This cap closes the gear room of a wing servo and holds the upper ends of its shafts. Datum: X mid-length, Y mid-thickness, Z case underside; mm.

- It meets a 20×7 frame at Z 13.2. The frame's lips, 6.17 wide with end centres at X −5 and 4.8, rise to Z 14.35, but past X 4.4 only to Z 13.6.
- Bush 5.03×0.7, X 4.8, top Z 16.43: up to 96 N sideways, and outward thrust. A 4 mm shaft passes through; its spline is used above Z 16.6.
- Pins: 0.6 at X −2.825, top Z 15.3; 0.8 at X 0.675, top Z 16.25, up to 62 N.
- Output wheel 6.1 across, X 4.8, top Z 15.65. The gears on the pins end at Z 14.42 and 15.72 and must be held down.
- Four screws, heads 1.7×0.6, under-head Z 13.8, at (±9.25, ±2.7).
- Foam dust outside, grease inside. 5,000 a year.

A 6.1 mm wheel in a 7 mm body leaves little wall. I make the room 6.2 mm wide, which gives walls of 0.4 mm and 0.05 mm of air beside the wheel. That calls for milling in 7075-T6, with room, bush seat and pin holes cut in one set-up so that they line up.

The same room slides over the frame's lips and locates the cover. Its ceiling at Z 15.75 holds down the gear on the thick pin. The other gear ends lower, so a 1.6 mm boss comes down to meet it and also holds its pin.

The bush sits in a 5 mm H7 seat. A ledge 0.17 mm thick above it takes outward thrust, with a 4.6 mm hole for the shaft. The thick pin's hole is blind under 0.3 mm of metal, which keeps dust out.

The corners are cut down to Z 13.8 by 1.8 × 1.8 mm, so the screw heads lie well below the arm.

The model, in CadQuery:

```python
"""Gear cover."""

import math
import cadquery as cq

LENGTH, THICK, HEIGHT = 20.0, 7.0, 16.6
HIGH_SEAM = 13.2
CORNER_R = 0.5
TOP_CHAMFER = 0.2
RELIEF, RELIEF_R, RELIEF_EDGE_R, LEDGE_Z = 1.8, 1.0, 0.3, 13.8
SHAFT_HOLE = 4.6
LEAD_IN, ENTRY = 0.1, 0.2  # chamfers of holes, and of lips and mouths: what walls of 0.4 leave room for
SCREW_X, SCREW_Y = 9.25, 2.7
SCREW_HOLE = 0.9
SCREWS = [(sx * SCREW_X, sy * SCREW_Y) for sx in (-1, 1) for sy in (-1, 1)]
MOTOR_TOP = 11.3
STAGES = [
    (0.125, 12, 37, 0.4),
    (0.125, 12, 44, 0.35),
    (0.14, 12, 38, 0.4),
    (0.2, 9, 26, 0.8),
    (0.25, 10, 23, 1.2),
]
DECK_Z = 12.0
WHEEL_GAP = 0.1
CENTRES = [module * (pinion + wheel) / 2 for module, pinion, wheel, _ in STAGES]
LEVELS = [DECK_Z + WHEEL_GAP + sum(s[3] + WHEEL_GAP for s in STAGES[:k]) for k in range(len(STAGES))]
WHEEL_TOP = LEVELS[4] + STAGES[4][3]
CEILING = WHEEL_TOP + WHEEL_GAP
OUTPUT_X = 4.8
PIN_B_X = OUTPUT_X - CENTRES[4]
PIN_A_X = PIN_B_X - CENTRES[1]
PIN_A_D, PIN_A_L, PIN_A_Z = 0.6, 4.0, MOTOR_TOP  # its lower end is pressed into the frame
PIN_B_D, PIN_B_L, PIN_B_Z = 0.8, 5.0, 11.25  # likewise pressed into the frame
PIN_END_ROOM = 0.05
PIN_SLIP = 0.006  # of the pins in the gears and in the cover
BUSH_D = 5.0
BUSH_L = 0.7
OUTPUT_END_PLAY = 0.08  # between the wheel and the bush, so that the case screws never clamp the bearing
BUSH_Z = WHEEL_TOP + OUTPUT_END_PLAY
JOURNAL_TOP = BUSH_Z + BUSH_L
CAVITY_R, CAVITY_X, PIN_BOSS_D = 3.1, -5.0, 1.6


def level(z):
    return cq.Workplane("XY", origin=(0, 0, z))


def pin_hole(x, d, z_open, z_end):
    """A blind reamed hole with the drill's point, from z_open to z_end."""
    point = math.copysign(0.3 * d, z_end - z_open)
    return (
        cq.Workplane("XZ")
        .polyline([(x, z_open), (x + d / 2, z_open), (x + d / 2, z_end), (x, z_end + point)])
        .close()
        .revolve(360, (x, 0), (x, 1))
    )


def mouth(x, d, z, way, size=LEAD_IN):
    """The chamfer of a hole that opens at z and runs up (way 1) or down (way -1)."""
    return (
        cq.Workplane("XZ")
        .polyline([(x, z), (x + d / 2 + size, z), (x + d / 2, z + way * size), (x, z + way * size)])
        .close()
        .revolve(360, (x, 0), (x, 1))
    )


cover = level(HIGH_SEAM).rect(LENGTH, THICK).extrude(LEDGE_Z - HIGH_SEAM).edges("|Z").fillet(CORNER_R)

# Crown, with its corners cut away for the screw heads
reliefs = (
    level(LEDGE_Z)
    .rarray(LENGTH, THICK, 2, 2)
    .rect(2 * RELIEF, 2 * RELIEF)
    .extrude(HEIGHT - LEDGE_Z)
    .edges("|Z")
    .fillet(RELIEF_R)
)
crown = (
    level(LEDGE_Z)
    .rect(LENGTH, THICK)
    .extrude(HEIGHT - LEDGE_Z)
    .cut(reliefs)
    .edges("|Z and (>X or <X or >Y or <Y)")
    .fillet(RELIEF_EDGE_R)
    .faces(">Z")
    .edges()
    .chamfer(TOP_CHAMFER)
)
cover = cover.union(crown)

# Gear room, with a boss that holds gear 3 down on pin A
cover = cover.cut(
    level(HIGH_SEAM)
    .center((CAVITY_X + OUTPUT_X) / 2, 0)
    .slot2D(OUTPUT_X - CAVITY_X + 2 * CAVITY_R, 2 * CAVITY_R)
    .extrude(CEILING - HIGH_SEAM)
)
cover = cover.newObject(cover.faces("<Z").val().innerWires()[0].Edges()).chamfer(ENTRY)
cover = cover.union(level(LEVELS[4]).center(PIN_A_X, 0).circle(PIN_BOSS_D / 2).extrude(CEILING - LEVELS[4]))

# Seat of the bush
cover = cover.cut(level(CEILING).center(OUTPUT_X, 0).circle(BUSH_D / 2).extrude(JOURNAL_TOP - CEILING))
cover = cover.copyWorkplane(level(HEIGHT)).pushPoints([(OUTPUT_X, 0)]).hole(SHAFT_HOLE)

# Seats of the pins
cover = cover.cut(pin_hole(PIN_A_X, PIN_A_D + PIN_SLIP, LEVELS[4], PIN_A_Z + PIN_A_L + PIN_END_ROOM))
cover = cover.cut(
    level(CEILING)
    .center(PIN_B_X, 0)
    .circle((PIN_B_D + PIN_SLIP) / 2)
    .extrude(PIN_B_Z + PIN_B_L + PIN_END_ROOM - CEILING)
)
for x, d, z in ((OUTPUT_X, BUSH_D, CEILING), (PIN_A_X, PIN_A_D + PIN_SLIP, LEVELS[4]), (PIN_B_X, PIN_B_D + PIN_SLIP, CEILING)):
    cover = cover.cut(mouth(x, d, z, 1))
cover = cover.copyWorkplane(level(LEDGE_Z)).pushPoints(SCREWS).hole(SCREW_HOLE)

result = cover
```
